Three axes of an industrial arm end their travel against padded stops, two pads to an axis, so 3,600 pads are needed a year. Each sits on a flat steel or aluminium face, 28 mm wide at the narrowest, with two M5 threaded holes 20 mm apart. The opposing metal face strikes it flat, and the stops are set so that contact begins 16 mm from the mount. The controller slows the axis first, so a blow brings up to 100 J. Metal must not meet metal in the first 10 mm of squeeze, and grease may reach the pad.

Taking 100 J within 10 mm means an average push of 10 kN, so I want a hard, solid block and as much area as the mount allows. The pad is 40 by 28 mm and 16 mm thick, in nitrile rubber of 90 Shore A, which stands grease. Whether it really takes the 100 J is to be tested.

The two screws must not stand in the way of the squeeze, so they are M5 button heads, 2.75 mm high; cap heads, at 5 mm, would be struck after 8 mm. Their heads sit at the bottom of 10.5 mm pockets, about 10 mm below the struck face. Screws clamped on rubber would work loose, so each 6.8 mm hole takes a 3 mm steel sleeve. The rubber floor there is 3.3 mm, and the head nips it by 0.3.

At this number a two-part press mould is right. It parts at the sole, so the pockets and the R1 top edge draw straight out.

CAD program (CadQuery, mm):

```python
"""Stop pad."""

import cadquery as cq


def pair(spacing):
    return [(-spacing / 2, 0), (spacing / 2, 0)]


PAD_SIZE = (40, 28)
PAD_THICK = 16
PAD_HOLES = pair(20)
PAD_BORE = 6.8
PAD_FLOOR = 3.3
PAD_POCKET = 10.5

pad = (
    cq.Workplane("XY")
    .rect(*PAD_SIZE)
    .extrude(PAD_THICK)
    .edges("|Z")
    .fillet(2)
    .faces(">Z")
    .edges()
    .fillet(1)
    .faces(">Z")
    .workplane(origin=(0, 0, PAD_THICK))
    .pushPoints(PAD_HOLES)
    .cboreHole(PAD_BORE, PAD_POCKET, PAD_THICK - PAD_FLOOR)
)

result = pad
```
